Background: in a small high-torque servo this shaft takes the drive from a wheel and passes it to the output gear. Heights in mm from the bottom of the case.

1. It drives a 26-tooth gear, module 0.8, 25°, shift -0.25, on a 14.8 centre distance, with a face from 33.4 to 43.4. The ratio is 26:11.
2. It carries a 31-tooth, module 0.6 wheel, 6.5 thick, from 43.7 to 50.2. Torque must pass between them without slip.
3. It turns in two 5 mm bore lined bushes. The lower is 5 long with its thrust face at 33.15; the upper is 4 long with its face at 54.5.
4. Another wheel, 17 in diameter, turns 12.3 from this axis between 50.4 and 54.2.
5. Stall torque is 7.5 N·m, at up to 130 rpm. The lower bush then carries about 1,600 N and the upper 1,050 N.
6. Greased, in a sealed case. Mass matters. Yearly need: 1,000.

Eleven teeth at module 0.8 with a +0.25 shift give a 10.8 mm tip diameter. They carry 1,700 N at stall, which needs hard flanks, so the piece is 420 stainless: turned, hobbed, hardened, and ground where it fits and runs.

The same teeth run on through the wheel's place, turned down to 9.6 mm. Eleven short teeth then drive a matching hole in the wheel, and their ground tips centre it. One hobbing pass cuts both lengths, and the step at 43.7 sets the wheel's height. A 0.3 mm taper leads the wheel on.

Above the wheel the shaft is 6.4 mm, where the neighbouring wheel leaves 3.8 mm of radius. The journals are 4.98 mm, for 0.02 mm of play, and the shoulders leave 0.15 mm of end play between the bushes.

A 2.8 mm bore from the top saves mass and leaves 2.2 mm under the tooth roots. It stops at 35 mm, so the lower journal, which carries the most, stays solid.

The part in FreeCAD (millimetres):

```python
"""Fourth pinion."""

import math

import FreeCAD as App
import Part
from FreeCAD import Vector

WIDTH = 30
LEAD_IN = 0.3
STAGES = {1: (0.3, 12, 37), 2: (0.3, 11, 48), 3: (0.4, 11, 41), 4: (0.6, 10, 31), 5: (0.8, 11, 26)}
SHIFT, PRESSURE_ANGLE, BACKLASH = 0.25, 25, 0.015  # pinions are shifted out, wheels in
RUN = 0.02
END_PLAY = 0.15
WHEEL_Z = {1: 39.1, 2: 41.1, 3: 50.4, 4: 43.7, 5: 33.4}
WHEEL_FACE = {1: 1.7, 2: 2.3, 3: 3.8, 4: 6.5, 5: 10}
JOURNAL, NECK = {2: 2.5, 3: 3, 4: 4, 5: 5}, {2: 3.2, 3: 4.2, 4: 4.7, 5: 6.4}  # of each stage's pinion
BUSH_LONG, LARGE_BUSH_LONG = 4, 5  # wrapped bushes, ISO 3547
BUSH_PROUD = 0.1
EDGE = 0.2
BUSH_ROOM = 0.25  # behind each bush in its seat, for ISO 3547's tolerance on its length
FOURTH_BORE, FOURTH_BORE_Z = 2.8, 35  # stops short of the lower journal
WELL = 32.8
CEILING = 54.6


def polar(radius, angle):
    return Vector(radius * math.cos(math.radians(angle)), radius * math.sin(math.radians(angle)), 0)


BUSH_UNDER = CEILING - BUSH_PROUD
LOWER_PROUD = BUSH_PROUD + BUSH_ROOM


def half_tooth(module, teeth, shift, r):
    """Half the angle that an involute tooth spans at radius r, in degrees."""
    a, inv = math.radians(PRESSURE_ANGLE), lambda t: math.tan(t) - t
    at_pitch = (math.pi / 2 + 2 * shift * math.tan(a) - BACKLASH / module) / teeth
    return math.degrees(at_pitch + inv(a) - inv(math.acos(min(1, module * teeth / 2 * math.cos(a) / r))))


def tip_d(module, teeth, shift):
    return module * (teeth + 2 + 2 * shift)


def root_d(module, teeth, shift):
    return module * (teeth - 2.5 + 2 * shift)


def spline(points):
    curve = Part.BSplineCurve()
    curve.interpolate(points)
    return curve.toShape()


def gear_outline(module, teeth, shift):
    """Involute teeth with rounded roots; the first tooth points along X."""
    tip, root, step = tip_d(module, teeth, shift) / 2, root_d(module, teeth, shift) / 2, 360 / teeth
    foot = max(module * teeth / 2 * math.cos(math.radians(PRESSURE_ANGLE)), root + 0.2 * module)
    radii = [foot + (tip - foot) * t for t in (0, 0.1, 0.3, 0.6, 1)]

    def flank(side, n):
        return [polar(r, n * step + side * half_tooth(module, teeth, shift, r)) for r in radii]

    edges = []
    for k in range(teeth):
        low, high, following = flank(-1, k), flank(1, k), flank(-1, k + 1)
        edges += [
            spline(low),
            Part.Arc(low[-1], polar(tip, k * step), high[-1]).toShape(),
            spline(high[::-1]),
            Part.Arc(high[0], polar(root, (k + 0.5) * step), following[0]).toShape(),
        ]
    return Part.Face(Part.Wire(edges))


def turned(points):
    """Revolves a half section of (diameter, z) about Z."""
    # drawn on the -X side, so that the seam falls between two of the eleven teeth
    outline = [Vector(-d / 2, 0, z) for d, z in points]
    face = Part.Face(Part.makePolygon(outline + outline[:1]))
    return face.revolve(Vector(0, 0, 0), Vector(0, 0, 1), 360)


def drill_point(d):
    return d / 2 / math.tan(math.radians(70))


stage = 5

module, teeth = STAGES[stage][:2]
d, neck = JOURNAL[stage] - RUN, NECK[stage]
under, over = WELL + LOWER_PROUD + END_PLAY / 2, BUSH_UNDER - END_PLAY / 2
foot, head, c = under - (LARGE_BUSH_LONG - LEAD_IN), over + BUSH_LONG - LEAD_IN, LEAD_IN

# Shaft, from the lower end up
shaft = turned([
    (0, foot), (d - 2 * c, foot), (d, foot + c), (d, under), (neck, under),
    (neck, over), (d, over), (d, head - c), (d - 2 * c, head), (0, head),
])
corners = [
    e for e in shaft.Edges
    if abs(e.Length - math.pi * d) < 1e-4 and min(abs(e.CenterOfMass.z - z) for z in (under, over)) < 1e-4
]
shaft = shaft.makeFillet(EDGE, corners)

# Teeth, turned down where the wheel is pressed on
seat_size = module * (teeth + 1)
z0, z1 = WHEEL_Z[stage - 1], WHEEL_Z[stage - 1] + WHEEL_FACE[stage - 1]
gear = gear_outline(module, teeth, SHIFT).translated(Vector(0, 0, WHEEL_Z[stage]))
gear = gear.extrude(Vector(0, 0, z1 - WHEEL_Z[stage]))
gear = gear.cut(turned([
    (seat_size, z0), (WIDTH, z0), (WIDTH, z1), (seat_size - 2 * LEAD_IN, z1), (seat_size, z1 - LEAD_IN),
]))

bore = turned([
    (0, head), (FOURTH_BORE + EDGE, head), (FOURTH_BORE, head - EDGE / 2),
    (FOURTH_BORE, FOURTH_BORE_Z), (0, FOURTH_BORE_Z - drill_point(FOURTH_BORE)),
])

result = shaft.fuse(gear).cut(bore)
Part.show(result)
```
